One side of a spraying drone's landing gear, made 30,000 times a year, carries two clamped rubber feet and plugs into the airframe at two points. Take x aft, y right and z up from the ground on the centre line. The sockets are 25.3 mm in bore and 38 mm deep, with their blind ends at (-306, -162, 592.5) and (241.5, -162, 484); both lean 8° forward at the top and have an M5 cross bolt 18 mm below that end. The feet, bored 25 mm, sit at x -322, y -250 and x 322, y -231, with their bores 18 mm above the ground. A cross brace clamps round the rear leg at (351, -199, 187). The drone weighs 58 kg full, and a hard landing puts 285 N on each foot. Ground is rough, wet and sprayed with chemicals.

Both sockets and both feet take round tube, so a single bent tube can join all four without a joint. It is 25 × 1.5 mm 6061, bent soft, aged to T6, drilled and powder coated.

**Strength.** The longest lever is from the front foot to the bend ahead of it, 138 mm. If the front leg alone took this foot's load, 285 N × 138 mm = 39 N m on a section of 614 mm³ gives 64 MPa, well inside what aged 6061 bears.

**Shape.** Between the feet the tube rises to 136 mm. The drone then stands on two short lengths, and a stone or hump between them does not rock it. The legs spread outward from y -162 to -252 in front and -228 behind, which widens the stance.

**Bends.** All nine have a 50 mm radius, two diameters, so one bending tool makes the whole part. The ends stay straight where they enter the sockets.

The model, in FreeCAD:

```python
"""Left skid."""

import math
import FreeCAD as App
import Part
from FreeCAD import Vector

LEAN = 8
FRONT_X, FRONT_Z = -280, 580
REAR_X, REAR_Z = 220, 465
LEG_AT = (-24, 162)
LEG_TOP = 16
LEG_BOLT_Z = -2
SKID_D, SKID_WALL, SKID_R, SKID_Z = 25, 1.5, 50, 18
SKID = [(-460, -234, 138), (-385, -252, SKID_Z), (-268, -248, SKID_Z), (-151, -225, 136), (160, -222, 136), (272, -232, SKID_Z), (430, -228, SKID_Z)]
LEG_BENDS = (-42, -72)  # below the front and the rear frame's middle


FRONT = App.Placement(Vector(FRONT_X, 0, FRONT_Z), App.Rotation(Vector(0, 1, 0), -LEAN))
STERN = App.Placement(Vector(REAR_X, 0, REAR_Z), App.Rotation(Vector(0, 1, 0), -LEAN))
REAR = STERN * App.Placement(Vector(0, 0, 0), App.Rotation(Vector(0, 0, 1), 180))


def point(place, x=0, y=0, z=0):
    return place.multVec(Vector(x, y, z))


def heading(place, x=0, y=0, z=1):
    return (point(place, x, y, z) - place.Base).normalize()


def fillet_polyline(corners, radius):
    """A wire through the corners, with an arc at each inner one."""
    edges = []
    start = corners[0]
    for before, corner, after in zip(corners, corners[1:], corners[2:]):
        u = (corner - before).normalize()
        v = (after - corner).normalize()
        half = u.getAngle(v) / 2
        setback = radius * math.tan(half)
        arc_start = corner - u * setback
        arc_end = corner + v * setback
        middle = corner + (v - u).normalize() * (radius / math.cos(half) - radius)
        edges.append(Part.LineSegment(start, arc_start).toShape())
        edges.append(Part.Arc(arc_start, middle, arc_end).toShape())
        start = arc_end
    edges.append(Part.LineSegment(start, corners[-1]).toShape())
    return Part.Wire(edges)


def skid_corners(side):
    """The centre line's corners, from the front socket to the rear one; side is -1 on the left."""
    x, y = LEG_AT
    return [point(FRONT, x, side * y, LEG_TOP), point(FRONT, x, side * y, LEG_BENDS[0]), *[Vector(a, -side * b, c) for a, b, c in SKID],
            point(REAR, x, -side * y, LEG_BENDS[1]), point(REAR, x, -side * y, LEG_TOP)]


def skid_holes(side):
    holes = []
    for frame, y in ((FRONT, side), (REAR, -side)):
        at = point(frame, LEG_AT[0] - SKID_D / 2 - 0.5, y * LEG_AT[1], LEG_BOLT_Z)
        holes.append(Part.makeCylinder(5.5 / 2, SKID_D + 1, at, heading(frame, 1, 0, 0)))
    return holes


side = -1

corners = skid_corners(side)
path = fillet_polyline(corners, SKID_R)


def swept(radius):
    profile = Part.Wire([Part.makeCircle(radius, corners[0], corners[1] - corners[0])])
    return path.makePipeShell([profile], True, False)


loop = swept(SKID_D / 2).cut(swept(SKID_D / 2 - SKID_WALL))
for hole in skid_holes(side):
    loop = loop.cut(hole)

result = loop
Part.show(result)
```
